Three planet gears turn on pins that stand in an aluminium carrier; the carrier is the output of a knee drive. This part supports the pins' free ends. Heights are from the tops of the carrier's posts.

- Pins: three, 4 mm, at radius 15 and 0, 120 and 240 degrees. They sit 3.5 mm deep in the carrier, whose floor is at −8.2, and end at +2.3.
- Load: up to 640 N across each pin, as the drive runs into its end stop, midway between floor and post tops.
- Posts: between them, from radius 13.5 to 22, each with an M2.5 thread at radius 18.
- Thrust washers, 9 mm across, run against this part round each pin.
- A fixed bearing boss, 15 mm across, reaches in from behind to +0.1. The fixed wall behind it is at +3.1.
- Fixed ring round the outside: 51.6 mm bore. Three fixed 2 mm pins stand in from it to radius 23.9, between −0.5 and +1.5.
- It must come off for changing planets.

Held only in the carrier, a pin would lean on its 3.5 mm seat with an edge pressure of about 500 MPa. With both ends held, each takes 320 N, and the bearing pressure in this cap is 320 / (4 × 2.3) = 35 MPa. That is well within 7075.

It is a flat ring, turned and parted off, 44 mm across to match the posts. At 2.5 mm thick it covers the pins' ends and leaves 0.6 mm to the fixed wall. The 20 mm bore clears the bearing boss by 2.5 mm all round, yet still backs the thrust washers fully, since they reach in to radius 10.5.

The pin holes are reamed to 4.02 mm, so the cap slides on and off. Three M2.5 screws are countersunk flush, because button heads would use up the 0.6 mm. Holes and countersinks are made in one jig, to keep the pins parallel.

The part in OpenSCAD (millimetres):

```openscad
// Carrier cap. The tops of the carrier's posts lie at z = 15.7 (POST_TOP), and z points to the fixed wall.

$fn = 192;
eps = 0.01;

LEAD_IN = 0.3;
PIN_SLIP = 0.02;
SCREW_D = 2.5;
CLEARANCE = 2.9;  // ISO 273, medium
SUNK_HEAD = 2.24;  // ISO 10642: head over shank
FRONT_BEARING_WIDTH = 4;  // 684
FRONT_BEARING_Z = 3.5;
MODULE = 0.5;
SUN_TEETH = 20;
PLANET_TEETH = 40;
PLANETS = 3;
ORBIT_R = MODULE * (SUN_TEETH + PLANET_TEETH) / 2;
PLANET_ANGLES = [for (k = [0 : PLANETS - 1]) k * 360 / PLANETS];
PIN_D = 4;
CAGE_LENGTH = 7;
THRUST_THICK = 0.5;
END_FLOAT = 0.1;
CARRIER_FLOOR = FRONT_BEARING_Z + FRONT_BEARING_WIDTH;
PLANET_Z = CARRIER_FLOOR + THRUST_THICK + END_FLOAT;
POST_TOP = PLANET_Z + CAGE_LENGTH + END_FLOAT + THRUST_THICK;
POST_OUTER_R = 22;
POST_SCREW_R = 18;
POST_ANGLES = [for (a = PLANET_ANGLES) a + 180 / PLANETS];
CAP_THICK = 2.5;
CAP_BORE = 20;

module around(r, angles) {
    for (a = angles)
        rotate([0, 0, a]) translate([r, 0, 0]) children();
}

// A ring with a lead-in on both edges of its seat.
module washer(bore, outside, seat, back) {
    rotate_extrude()
        polygon([
            [bore / 2, seat + LEAD_IN],
            [bore / 2 + LEAD_IN, seat],
            [outside / 2 - LEAD_IN, seat],
            [outside / 2, seat + LEAD_IN],
            [outside / 2, back],
            [bore / 2, back]
        ]);
}

// Clearance hole with an ISO 10642 countersink in the face at z, to be subtracted.
module sunk_hole(z) {
    hole_r = CLEARANCE / 2;
    head_r = SUNK_HEAD * SCREW_D / 2;
    rotate_extrude()
        polygon([
            [0, z + eps],
            [head_r + eps, z + eps],
            [hole_r, z - (head_r - hole_r)],
            [hole_r, z - 5],
            [0, z - 5]
        ]);
}

difference() {
    washer(CAP_BORE, 2 * POST_OUTER_R, POST_TOP, POST_TOP + CAP_THICK);
    around(ORBIT_R, PLANET_ANGLES)
        translate([0, 0, POST_TOP - eps])
            cylinder(d = PIN_D + PIN_SLIP, h = CAP_THICK + 2 * eps);
    around(POST_SCREW_R, POST_ANGLES)
        sunk_hole(POST_TOP + CAP_THICK);
}
```
